In a toggle lockout, this lever presses a jaw home and is then padlocked. Sizes in mm from the pivot axis, lever shut, y toward the padlock, z up.

- Pivot pin 4.8, between cheeks 14.2 apart at the pivot and 13.6 at y 37.
- Drives the jaw 0.95 along y. When shut it fills the jaw's hollow: radius 6.6 about y 0.88, z −0.36, contact from 11° to 31° below y. It must stay shut by itself, even lifted 4°.
- Clamp force up to 520 N, for at most 50 N at the thumb.
- Rests on the frame at z 8.8, astride a hump 7 wide. Opens 180°, stopped by two jaw stubs, 2.7 wide at x ±2.6, undersides at z 3.2.
- Covers a 10 mm wheel centred near y 45, z 5.3. Its screw rises 12° toward the padlock and leaves the frame's end wall, which stands square to it, at y 41.3, z 4.5. Disc springs on the screw, 12.5 across, reach up to z 9.5 at y 31 to 35.
- Takes an 8 mm shackle at y 56, z 2.2, beside a frame eye at x 0 to 4.4. Bears 220 N upward when locked.
- 60,000 a year.

The jaw's hollow fixes the lobe: radius 6.6 mm, with its centre 0.95 mm from the pivot and 22° below y when shut. The contact points 11° below y, so the lever ends 11° past dead centre, and 7° remain when it is lifted 4°. The rest of the cam is round about the pivot, so the open lever doesn't push.

With friction 0.2, closing takes at most 520 × (0.95 + 0.2 × 9) / 60 = 24 N at a tab 60 mm out.

I mould it in PA6-GF30, with two slides for flanks and cross holes. Two 3.1 mm slots core the thick nose against sink. They also take the jaw's stubs, and their front walls end in the lands that stop the open lever. The sides narrow toward the tab as the cheeks do. A shroud with 2 mm walls straddles the wheel. The eye is 3.6 mm thick, 1 mm clear of the frame's, with a 9.6 mm hole.

CAD program (FreeCAD, mm):

```python
"""Cam lever, shut. Here z runs up from the frame's underside, 7.5 below the pivot axis; x and y are the brief's."""

import FreeCAD as App
import Part
from FreeCAD import Vector
from math import cos, radians, sin, tan

WIDTH = 19
HEIGHT = 18.3
NOSE = 7.2
DRAFT = 0.6
PIVOT_Z, PIVOT_PLAY = 7.5, 0.15
WALL_TOP = 16.3
SLOPE, WALL_Y, WALL_Z = 12, 41.3, 12  # the screw's axis, and where it leaves the end wall
EYE_Y = 56
EYE_Z = 9.7
EYE_D = 9.6
EYE_R = 6.9
EYE_RISE = 1.2
LEVER_TOP, PLATE, HUB_W, BEAM_W, BEAM_END, NOSE_FROM = 20.6, 2.2, 13.8, 13.1, 40, 10
MID_RIB_END, RIB_END = 29.5, (45, 58)  # the middle rib ends before the springs; the outer ones run on beside the wheel and fade out
CAM_R, THROW, CAM_SHUT = 6.6, 0.95, 22  # a dwell from 101 degrees open, and a lobe that shuts 11 degrees past centre
CORE_W, CORE_X, CORE_FRONT, CORE_R = 3.1, 2.6, 3.6, 11  # two core slots
STOP_DROP = 3.2  # their front walls end in lands, this far under the pivot
HORN_FOOT, HORN_TIP, HORN_W = (-2.9, 15.8), (-0.6, 19.8), 2.4
FLARE_Y, TAB_W, TAB_Y, TIP_W, TIP_Y, TIP_R, TAB_EDGE = 33, 16.8, 42, 13.2, 66.5, 4.5, 0.8
SHROUD_W, SHROUD_T, SHROUD_GAP = 15.8, 2, 0.5
SHROUD = [(53, 2.5), (48.3, 9.5), (46, LEVER_TOP - PLATE)]  # its rear edge clears the shackle
LEVER_EYE_T, EYE_GAP = 3.6, 1  # the gap between the eyes is more than the lever's side play
RIVET_D = 4.8
CAM = (THROW * cos(radians(CAM_SHUT)), PIVOT_Z - THROW * sin(radians(CAM_SHUT)))
CAM_BACK = CAM[0] + CAM_R


def leaning(inward, z):
    """The point (y, z) at height z on a face that stands square to the screw."""
    return WALL_Y - inward / cos(radians(SLOPE)) - (z - WALL_Z) * tan(radians(SLOPE)), z


def flank(y):
    """The lever's side from above, as (x, y): it narrows as the gap between the cheeks does."""
    return HUB_W / 2 - (HUB_W - BEAM_W) / 2 * y / BEAM_END, y


def both_sides(*half):
    return [*half, *[(-x, y) for x, y in half[::-1]]]


def side_points(x, *points):
    """Points (y, z) on the plane at x."""
    return [Vector(x, y, z) for y, z in points]


def plan_points(z, points):
    """Points (x, y) on the plane at z."""
    return [Vector(x, y, z) for x, y in points]


def arc(centre, radius, start, sweep):
    """An arc on the YZ plane, with its angles in degrees from +y."""
    angles = [radians(start + sweep * part) for part in (0, 0.5, 1)]
    points = [(centre[0] + radius * cos(a), centre[1] + radius * sin(a)) for a in angles]
    return Part.Arc(*side_points(0, *points)).toShape()


def outline(points, radii={}):
    """A face with these corners, some of them rounded, as {index: radius}."""
    corners = []
    for i, corner in enumerate(points):
        if i not in radii:
            corners.append([corner])
            continue
        back = (points[i - 1] - corner).normalize()
        ahead = (points[(i + 1) % len(points)] - corner).normalize()
        half = back.getAngle(ahead) / 2
        reach = radii[i] / tan(half)
        middle = corner + (back + ahead).normalize() * (radii[i] / sin(half) - radii[i])
        corners.append([corner + back * reach, middle, corner + ahead * reach])
    edges = []
    for i, corner in enumerate(corners):
        edges.append(Part.makeLine(corners[i - 1][-1], corner[0]))
        if len(corner) == 3:
            edges.append(Part.Arc(*corner).toShape())
    return Part.Face(Part.Wire(edges))


def bar(foot, top, low, high, start, end):
    """A bar along y, with one half width at its foot and another at its top."""
    section = [(-foot, low), (foot, low), (top, high), (-top, high)]
    return outline([Vector(x, start, z) for x, z in section]).extrude(Vector(0, end - start, 0))


def wheel_room(depth=HEIGHT):
    """The room between the walls of the shroud, which widens downward."""
    top, half = LEVER_TOP - PLATE, SHROUD_W / 2 - SHROUD_T
    foot = half + depth * tan(radians(DRAFT))
    return bar(foot, half, top - depth, top, BEAM_END, BEAM_END + TIP_Y)


under, rise = LEVER_TOP - PLATE, radians(NOSE_FROM)
lean = tan(radians(DRAFT))
nose_r = (LEVER_TOP - PIVOT_Z - CAM_R * sin(rise)) / (1 - sin(rise))
crest = (nose_r - CAM_R) * cos(rise)

# Cam, nose and beam
nose = arc((crest, LEVER_TOP - nose_r), nose_r, 90, 90 - NOSE_FROM)
dwell = arc((0, PIVOT_Z), CAM_R, 180 - NOSE_FROM, 90 + NOSE_FROM - CAM_SHUT)
lobe = arc(CAM, CAM_R, 270 - CAM_SHUT, 90 + CAM_SHUT - DRAFT)
tangent = Part.makeLine(dwell.Vertexes[-1].Point, lobe.Vertexes[0].Point)
beam = Part.makePolygon([
    lobe.Vertexes[-1].Point,
    *side_points(0, (CAM_BACK + 0.1, WALL_TOP), (RIB_END[0], WALL_TOP), (RIB_END[1], under), (crest, under)),
    nose.Vertexes[0].Point,
])
side = Part.Face(Part.Wire([nose, dwell, tangent, lobe, *beam.Edges]))
lever = side.translated(Vector(-HUB_W, 0, 0)).extrude(Vector(2 * HUB_W, 0, 0))
inner_corner = [
    e for e in lever.Edges
    if abs(e.CenterOfMass.y - CAM_BACK - 0.1) < 0.01 and abs(e.CenterOfMass.z - WALL_TOP) < 0.01
]
lever = lever.makeFillet(0.6, inner_corner)

# Two horns on the nose
horns = []
for way in (-1, 1):
    corners = side_points(way * (HUB_W / 2 - HORN_W), (crest, under), (crest, LEVER_TOP), HORN_TIP, HORN_FOOT)
    horns.append(outline(corners, {2: 1}).extrude(Vector(way * HUB_W / 2, 0, 0)))
lever = lever.multiFuse(horns)
flanks = outline(plan_points(-1, both_sides(flank(-HUB_W), flank(TIP_Y))))
lever = lever.common(flanks.extrude(Vector(0, 0, LEVER_TOP + 2)))

# Top plate, which flares into the thumb tab
plan = both_sides(flank(crest), flank(FLARE_Y), (TAB_W / 2, TAB_Y), (TIP_W / 2, TIP_Y))
plate = outline(plan_points(under, plan), {1: 15, 2: 15, 3: TIP_R, 4: TIP_R, 5: 15, 6: 15})
plate = plate.extrude(Vector(0, 0, PLATE))
rim = [e for e in plate.Edges if e.CenterOfMass.z > LEVER_TOP - 0.01 and e.CenterOfMass.y > crest + 0.01]
plate = plate.makeFillet(TAB_EDGE, rim)
lever = lever.fuse(plate)

# Core slots, which run on under the beam, and their lands
land, corner = PIVOT_Z - STOP_DROP, (0.2 - CORE_FRONT, under)
hollow = outline(
    side_points(-HUB_W, (-NOSE, 0), (TIP_Y, 0), (TIP_Y, under), corner, (-CORE_FRONT, land), (-NOSE, land)),
    {3: CORE_R},
).extrude(Vector(2 * HUB_W, 0, 0))
core_half = CORE_X + CORE_W / 2
core = bar(core_half, core_half - LEVER_TOP * lean, 0, LEVER_TOP, -NOSE, TIP_Y).common(hollow)

# The middle rib thickens upward, and its end has conical corners where it meets the beam
rib_half, end_foot = CORE_X - CORE_W / 2, WALL_TOP - 1
rib = bar(rib_half, rib_half + LEVER_TOP * lean, 0, LEVER_TOP, -NOSE, MID_RIB_END)
rib_end = outline(side_points(
    -rib_half,
    (MID_RIB_END, end_foot),
    (MID_RIB_END + end_foot * lean, end_foot),
    (MID_RIB_END + LEVER_TOP * lean, LEVER_TOP),
    (MID_RIB_END, LEVER_TOP),
)).extrude(Vector(2 * rib_half, 0, 0))
rib_corner = Part.makeCone(
    end_foot * lean, LEVER_TOP * lean, LEVER_TOP - end_foot,
    Vector(rib_half, MID_RIB_END, end_foot), Vector(0, 0, 1), 90,
)
rib = rib.multiFuse([rib_end, rib_corner, rib_corner.mirror(Vector(0, 0, 0), Vector(1, 0, 0))])
lever = lever.cut(core.cut(rib))

# Shroud over the wheel
shroud = outline(
    side_points(
        -SHROUD_W / 2,
        leaning(-SHROUD_GAP, SHROUD[0][1]), *SHROUD, (TAB_Y - 1, under), leaning(-SHROUD_GAP, WALL_TOP - 3),
    ),
    {0: 1, 1: 1, 2: 6},
).extrude(Vector(SHROUD_W, 0, 0))
shroud = shroud.cut(wheel_room())

# Padlock eye
eye = bar(LEVER_EYE_T / 2 - under * lean, LEVER_EYE_T / 2, 0, under, EYE_Y - 1.5 * EYE_R, EYE_Y + 1.5 * EYE_R)
eye = eye.translated(Vector(-EYE_GAP - LEVER_EYE_T / 2, 0, 0))
ring = arc((EYE_Y, EYE_Z - EYE_RISE), EYE_R, 181, 178)
sides = Part.makePolygon([
    ring.Vertexes[-1].Point,
    *side_points(0, (EYE_Y + EYE_R + 0.2, under), (EYE_Y - EYE_R - 0.2, under)),
    ring.Vertexes[0].Point,
])
eye_side = Part.Face(Part.Wire([ring, *sides.Edges]))
eye = eye.common(eye_side.translated(Vector(-HUB_W, 0, 0)).extrude(Vector(2 * HUB_W, 0, 0)))
lever = lever.multiFuse([shroud, eye])

for y, z, diameter in ((EYE_Y, EYE_Z, EYE_D), (0, PIVOT_Z, RIVET_D + PIVOT_PLAY)):
    lever = lever.cut(Part.makeCylinder(diameter / 2, 2 * WIDTH, Vector(-WIDTH, y, z), Vector(1, 0, 0)))

result = lever.removeSplitter()
Part.show(result)
```
